This closes the base of a small see-through servo, with Z measured from the base and X from the case middle. It meets a 20 x 8.2 mm case rim at Z 6.7, whose four tongues at X -7.65 and 2.65 (outer faces 6.6 mm apart) reach down to Z 5.4 and press on an 11 x 6.5 x 0.8 mm circuit board centred at X -2.5, which needs support from below. A 6.0 mm motor at X 6.35 ends at Z 2.0 and its tags at 1.5, three 0.7 mm wires leave side by side at the -X end at Z 1.1, and four 1.0 mm screws with 1.7 mm heads clamp the case from below at ±9.1, ±3.15; we need 300,000 a year.

A plain moulded tray in see-through PA6 does this, provided nothing in it needs a slide. Only the wire window would, so I let it run out through the floor: 2.4 mm wide and 1.6 high from the base, it is formed by steel rising from below.

The rim is 19.9 x 8.1 mm, a step of 0.05 all round. The floor is 0.8 mm and the walls 0.7, relieved to 0.5 behind the motor. Four ribs end as ledges at Z 4.6 and trap the board against the tongues. The rim's inside is bevelled so that board and tongues find their way in.

A 1 mm post stands 0.1 mm behind the motor and backs it if its glue lets go. The screw heads sit in corner seats 0.35 mm deep, over 1.05 mm holes. The gate sits in a shallow dimple, which keeps its stub from standing proud of the base.

The model, in OpenSCAD:

```openscad
// Bottom cap.

$fn = 96;
eps = 0.01;

LENGTH = 20.0;
WIDTH = 8.2;
CAP_SEAM_Z = 6.7;
WALL = 0.7;
DRAFT = 0.5;
CORNER_R = 0.5;
INNER_R = 0.25;
PLAY = 0.05;
LEAD_IN = 0.2;
OUTPUT_X = -6.0;
CENTRES = 4.3;
MOTOR_CENTRES = 3.75;
PIN_A_X = OUTPUT_X + CENTRES;
PIN_B_X = PIN_A_X + CENTRES;
MOTOR_X = PIN_B_X + MOTOR_CENTRES;
SCREW_X = 9.1;
SCREW_Y = 3.15;
SCREW_BOSS_R = 1.0;
SCREW_HEAD_D = 1.7;
SCREW_SEAT_Z = 0.35;
SCREW_CLEAR_D = 1.05;
SCREW_PLACES = [for (sx = [-1, 1], sy = [-1, 1]) [sx * SCREW_X, sy * SCREW_Y]];
DIMPLE_D = 1.4;
DIMPLE_DEPTH = 0.15;
PIP_D = 0.5;
MOTOR_Z = 12.0;
TONGUE_W = 0.7;
RIB_W = 1.2;
RIB_Y = 2.72;
RIB_SHIFT = 0.17;
CAP_STEP = 0.05;
FLOOR = 0.8;
CAP_CHAMFER = 0.2;
WINDOW_W = 2.4;
WINDOW_H = 1.6;
WINDOW_DEPTH = 1.2;
MOTOR_POST_D = 1.0;
MOTOR_LENGTH = 10.0;
MOTOR_TAG_H = 0.5;
MOTOR_ROOM_D = 6.2;
BOARD_X = -2.5;
BOARD_L = 11.0;
BOARD_Z = 4.6;
TONGUE_XS = [for (side = [-1, 1]) BOARD_X + side * (BOARD_L - TONGUE_W) / 2];

// How far a drafted side leans in over a height
function taper(h) = h * tan(DRAFT);

// The room's side as [inset, z], from the seam down and round to the floor
ARC_STEPS = 16;
ARC_Z = FLOOR + INNER_R;
ARC_INSET = taper(CAP_SEAM_Z - ARC_Z) + INNER_R / cos(DRAFT);
ROOM_SIDE = concat(
    [[0, CAP_SEAM_Z]],
    [for (i = [0:ARC_STEPS])
        let (a = DRAFT + (90 - DRAFT) * i / ARC_STEPS)
        [ARC_INSET - INNER_R * cos(a), ARC_Z - INNER_R * sin(a)]]
);

// The case's four corners, each rounded about its screw.
module corners(r) {
    size = 4 * r;
    for (sx = [-1, 1], sy = [-1, 1])
        translate([sx * (SCREW_X - r + size / 2), sy * (SCREW_Y - r + size / 2)])
            offset(r = r)
                square(size - 2 * r, center = true);
}

module body() {
    hull()
        for (sx = [-1, 1], sy = [-1, 1])
            translate([sx * (LENGTH / 2 - CAP_STEP - CORNER_R), sy * (WIDTH / 2 - CAP_STEP - CORNER_R), 0]) {
                cylinder(h = CAP_CHAMFER,
                         r1 = CORNER_R - taper(CAP_SEAM_Z) - CAP_CHAMFER,
                         r2 = CORNER_R - taper(CAP_SEAM_Z - CAP_CHAMFER));
                translate([0, 0, CAP_CHAMFER])
                    cylinder(h = CAP_SEAM_Z - CAP_CHAMFER,
                             r1 = CORNER_R - taper(CAP_SEAM_Z - CAP_CHAMFER),
                             r2 = CORNER_R);
            }
}

// Section across the room, between two facing walls
module room_section(half) {
    polygon(concat(
        [[half, CAP_SEAM_Z + eps]],
        [for (p = ROOM_SIDE) [half - p[0], p[1]]],
        [for (i = [len(ROOM_SIDE) - 1:-1:0]) [ROOM_SIDE[i][0] - half, ROOM_SIDE[i][1]]],
        [[-half, CAP_SEAM_Z + eps]]
    ));
}

module screw_boss() {
    rotate_extrude()
        polygon(concat(
            [[0, CAP_SEAM_Z + 2 * eps], [SCREW_BOSS_R, CAP_SEAM_Z + 2 * eps]],
            [for (p = ROOM_SIDE) [SCREW_BOSS_R + p[0], p[1]]],
            [[SCREW_BOSS_R + ARC_INSET, FLOOR - eps], [0, FLOOR - eps]]
        ));
}

// The inside of a case part, between its walls and screw bosses.
module room() {
    inset = CAP_STEP + WALL;
    difference() {
        intersection() {
            rotate([90, 0, 0])
                linear_extrude(WIDTH, center = true)
                    room_section(LENGTH / 2 - inset);
            rotate([90, 0, 90])
                linear_extrude(LENGTH, center = true)
                    room_section(WIDTH / 2 - inset);
        }
        for (p = SCREW_PLACES)
            translate(p) screw_boss();
    }
}

module motor_room() {
    z = MOTOR_Z - MOTOR_LENGTH - MOTOR_TAG_H;
    translate([MOTOR_X, 0, z])
        cylinder(h = CAP_SEAM_Z - z + eps,
                 r1 = MOTOR_ROOM_D / 2 - taper(CAP_SEAM_Z - z),
                 r2 = MOTOR_ROOM_D / 2 + taper(eps));
}

module lead_in() {
    half = WIDTH / 2 - (CAP_STEP + WALL - LEAD_IN);
    depth = 3 * LEAD_IN;
    foot = half - depth / tan(60);
    rotate([90, 0, 90])
        linear_extrude(2 * (SCREW_X - SCREW_BOSS_R - PLAY), center = true)
            polygon([
                [-foot, CAP_SEAM_Z - depth], [foot, CAP_SEAM_Z - depth],
                [half, CAP_SEAM_Z], [half, CAP_SEAM_Z + eps],
                [-half, CAP_SEAM_Z + eps], [-half, CAP_SEAM_Z]
            ]);
}

// Ribs that face each other on the broad walls at each of those X, rooted in the middle of the wall.
module rib_pairs(places, width, inner_y) {
    depth = (WIDTH - WALL) / 2 - inner_y;
    lean = 2 * taper(BOARD_Z - FLOOR);
    for (x = places, side = [-1, 1])
        translate([x, side * (inner_y + depth / 2), FLOOR - eps])
            linear_extrude(BOARD_Z - FLOOR + eps, scale = [1 - lean / width, 1 - lean / depth])
                square([width, depth], center = true);
}

module motor_post() {
    h = MOTOR_Z - MOTOR_LENGTH - 2 * PLAY - FLOOR;
    translate([MOTOR_X, 0, FLOOR - eps])
        cylinder(h = h + eps, r1 = MOTOR_POST_D / 2 + taper(eps), r2 = MOTOR_POST_D / 2 - taper(h));
}

// The ring round a gate's pip.
module dimple() {
    difference() {
        circle(d = DIMPLE_D);
        circle(d = PIP_D);
    }
}

difference() {
    union() {
        difference() {
            body();
            room();
            motor_room();
            // Lead-in along the rim, for the board and the tongues
            lead_in();
        }
        // Ledges under the board, and a post behind the motor
        rib_pairs([TONGUE_XS[0] - RIB_SHIFT, TONGUE_XS[1] + RIB_SHIFT], RIB_W, RIB_Y);
        motor_post();
    }
    // Gate dimple
    translate([0, 0, -eps])
        linear_extrude(DIMPLE_DEPTH + eps) dimple();
    // Seats for the screw heads, and the window for the lead
    translate([0, 0, -eps])
        linear_extrude(SCREW_SEAT_Z + eps) corners(SCREW_HEAD_D / 2 + PLAY);
    for (p = SCREW_PLACES)
        translate([p[0], p[1], -eps])
            cylinder(h = CAP_SEAM_Z + 2 * eps, d = SCREW_CLEAR_D);
    translate([-LENGTH / 2 - WINDOW_DEPTH, -WINDOW_W / 2, -eps])
        cube([2 * WINDOW_DEPTH, WINDOW_W, WINDOW_H + eps]);
}
```
